- Joins a laser head to a robot's flange and sets its direction.
- Origin: the flange axis on the outer face of a 6 mm adapter disc; y runs along the beam, x across it.
- Behind the adapter: six M8 threads on a 100 mm circle, the first on x. An 8 mm diamond pin at (0, 50) stands 8 mm out, and holds along x only.
- Head barrel: 102 mm across, its axis 70 mm out and its back 19 mm out. Its collar, 114 mm across at y = 56 to 58 and tapering off by y = 32, comes to 13 mm from the adapter. Two 8 mm pins at (0, ±24) point back to 5 mm from the adapter.
- Two clamp plates grip the barrel. Their inner faces lie at y = ±58, and their M6 screws at x = ±46, 6.35 mm out.
- Head: 10 kg, with 2 g of acceleration.
- 20 cells a year, one in each.

Only 19 mm lie between adapter and barrel, and 13 mm at its collar, so a flat plate does the job. I saw it from 127 × 12.7 mm flat bar in 6061-T6 and mill it to 116 mm high, the distance between the clamp plates. The barrel's back then clears it by 6.3 mm, but the collar by only 0.3 mm. So I measure the bar first: at 13 mm it would touch.

The clamps screw into the plate's top and bottom edges, with two M6 threads 15 mm deep in each. They lie in mid-thickness, with 3.3 mm of metal on either side. The head's 200 N at 70 mm makes only 14 N m at the adapter.

Six counterbores, 8.5 mm deep, sink the M8 heads and leave 4.2 mm under them. Four reamed 8 mm holes go right through: two set the plate on the adapter, and two set the barrel. So a head can come off the plate and return to the same place.

The plate itself must do so on the flange, and the flange's diamond pin alone doesn't centre it. In its 9 mm screw holes it could shift 0.5 mm, and turn 0.3° about the one pin (0.5 mm over the 97 mm to the farthest screws). So its hole at (0, -50) takes a round pin, which I ask of the adapter's designer: the same reamed 8 mm hole through the disc, and an 8 × 14 mm dowel pressed in flush with the disc's back, so that it stands 8 mm out. The flange stays as it is: the adapter's 63 mm spigot already centres it there, and a round pin through both would fight the spigot.

CAD program (CadQuery, mm):

```python
"""Head bracket."""

import cadquery as cq

PLATE = 12.7                              # stock thickness of the cut plates
PITCH = {6: 1}
CLEAR = {8: 9}
COUNTERBORE = {8: 15}
POINT = 0.3             # height of a 118 degree drill point, in diameters

FLANGE_PIN = [(0, 50)]
ADAPTER_PIN = [(0, -50)]                  # a round pin in the adapter centres the bracket; the flange's diamond pin clocks it
BRACKET_HALF, BRACKET_HIGH = 63.5, 58     # the bracket is flat bar, 127 wide
BARREL_PINS = [(0, -24), (0, 24)]
BRACKET_BOLTS = [-46, 46]

# M6 tapped hole, 15 deep, with the drill's run-out and point below the thread
m, deep = 6, 15
core = (m - PITCH[m]) / 2
floor = deep + 2.5 * PITCH[m]
tapped = (
    cq.Workplane("XY")
    .polyline([(0, 0), (m / 2, 0), (m / 2, -deep), (core, -deep), (core, -floor), (0, -floor - 2 * POINT * core)])
    .close()
    .revolve(360, (0, 0), (0, 1))
)

bracket = (
    cq.Workplane("XY")
    .box(2 * BRACKET_HALF, 2 * BRACKET_HIGH, PLATE, centered=(True, True, False))
    .faces(">Z").workplane(origin=(0, 0, PLATE))
    .polarArray(50, 0, 360, 6)
    .cboreHole(CLEAR[8], COUNTERBORE[8], 8.5)
    .faces(">Z").workplane(origin=(0, 0, PLATE))
    .pushPoints(FLANGE_PIN + ADAPTER_PIN + BARREL_PINS)
    .hole(8)
)
for x in BRACKET_BOLTS:
    hole = tapped.translate((x, BRACKET_HIGH, PLATE / 2))
    bracket = bracket.cut(hole).cut(hole.mirror("XZ"))

result = bracket
```
